- Idler between the sun and the fixed ring of a small robot joint; three per joint, so 6,000 a year.
- Sun: 15 teeth, module 0.3, 20°, shift +0.5. Ring: 135 teeth, root radius 20.48 mm. Both share one axis, 11.25 mm from this gear's axis.
- The other two idlers sit 19.5 mm away, centre to centre.
- Axial room: 4.4 mm between the neighbouring faces.
- Its bearing: 10 mm outside, 4 wide, with an 11.5 × 1 mm flange at the front.
- Load: 61 N at each mesh at peak, reversing on every tooth; up to about 1,090 rpm on its pin.
- Greased, indoors.
- Lost motion matters: the joint may have 20 arcmin in all.

At module 0.3, the 11.25 mm centre distance and the sun's 15 teeth suit 60 teeth, with a shift of -0.5 to cancel the sun's. 59 teeth with almost no shift would fit too, but 60 keep both meshes working at 20°. That gives 18.3 mm over the tips, 1.2 mm clear of the next planet and 0.075 mm clear of the ring's roots.

At the sun, 61 N on 4 mm of width makes about 970 MPa of contact pressure, so the teeth need a hard skin over a tough core. 16MnCr5 is turned, hobbed and case-hardened, and the bore is ground afterwards to bring it true again.

The gear is as wide as its bearing, 4 mm, which leaves 0.2 mm of play at each end. The bearing is bonded in a 10.02 mm bore, and its flange sinks into a recess 1 mm deep, so nothing sticks out. At least 2.6 mm of rim remains under the teeth. Each tooth is 0.02 mm thin; with mates cut alike, that costs about 12 arcmin at the output.

CAD program (FreeCAD, mm):

```python
"""Planet gear."""

import math
import FreeCAD as App
import Part
from FreeCAD import Vector

LEAD_IN = 0.3
GLUE = 0.02  # room for adhesive, a side; retaining compound takes half
PLANET_BEARING = (3, 10, 4, 5.2, None, (11.5, 1))  # F623ZZ
PLANET_BORE_R = PLANET_BEARING[1] / 2 + GLUE / 2
FACE_WIDTH = PLANET_BEARING[2]
PLANET_RECESS_R, PLANET_RECESS = PLANET_BEARING[5][0] / 2 + 0.1, PLANET_BEARING[5][1]
MODULE = 0.3
PRESSURE_ANGLE = 20
SHIFT = 0.5
BACKLASH = 0.02
PLANET_TEETH = 60
PLANET_TIP_R = MODULE * (PLANET_TEETH / 2 + 1 - SHIFT)
PLANET_BLANK = [(PLANET_RECESS_R, 0), (PLANET_TIP_R, 0, 0.15), (PLANET_TIP_R, FACE_WIDTH, 0.15), (PLANET_BORE_R, FACE_WIDTH),
                (PLANET_BORE_R, PLANET_RECESS, LEAD_IN), (PLANET_RECESS_R, PLANET_RECESS)]


def polar(radius, angle):
    return radius * math.cos(math.radians(angle)), radius * math.sin(math.radians(angle))


def contour(corners):
    """The points of a turned outline, with its chamfers cut."""
    points = []
    for k, (r, z, *size) in enumerate(corners):
        if not size:
            points.append((r, z))
            continue
        for other in (corners[k - 1], corners[(k + 1) % len(corners)]):
            share = size[0] / math.dist((r, z), other[:2])
            points.append((r + (other[0] - r) * share, z + (other[1] - z) * share))
    return points


def half_section(corners):
    points = [Vector(r, 0, z) for r, z in contour(corners)]
    return Part.Face(Part.makePolygon(points + points[:1]))


def flank(teeth, shift, thinner, root_r, tip_r, steps):
    """(radius, degrees from the tooth's middle) up an involute flank."""
    alpha = math.radians(PRESSURE_ANGLE)
    involute = lambda a: math.tan(a) - a
    base_r = MODULE * teeth / 2 * math.cos(alpha)
    half = (math.pi / 2 + 2 * shift * math.tan(alpha) - thinner / MODULE) / teeth + involute(alpha)
    radii = [root_r + (tip_r - root_r) * k / steps for k in range(steps + 1)]
    return [(r, math.degrees(half - involute(math.acos(min(base_r / r, 1))))) for r in radii]


def tooth_gaps(depth, teeth, side, first):
    """The gaps all round a gear; side is one flank, as (radius, degrees from the gap's middle)."""
    left, right = ([Vector(*polar(r, way * h), depth) for r, h in side] for way in (-1, 1))
    gap = Part.Face(Part.Wire([
        Part.Arc(*left).toShape(),
        Part.Arc(left[-1], Vector(side[-1][0], 0, depth), right[-1]).toShape(),
        Part.Arc(*right).toShape(),
        Part.LineSegment(right[0], left[0]).toShape(),
    ]))
    return [gap.rotated(Vector(0, 0, 0), Vector(0, 0, 1), first + 360 * k / teeth) for k in range(teeth)]


def hobbed_gaps(depth, teeth, shift, tip_r):
    """An outside gear has its first tooth on +x."""
    side = flank(teeth, shift, BACKLASH, tip_r - 2.25 * MODULE, tip_r + 0.02, 2)
    return tooth_gaps(depth, teeth, [(r, 180 / teeth - h) for r, h in side], 180 / teeth)


gaps = hobbed_gaps(0, PLANET_TEETH, -SHIFT, PLANET_TIP_R)
# the blank's seam lies in a gap, so that it splits no tooth
section = half_section(PLANET_BLANK).rotated(Vector(0, 0, 0), Vector(0, 0, 1), 180 / PLANET_TEETH)
gear = section.revolve(Vector(0, 0, 0), Vector(0, 0, 1), 360)
gear = gear.cut([gap.extrude(Vector(0, 0, FACE_WIDTH)) for gap in gaps])

result = gear
Part.show(result)
```
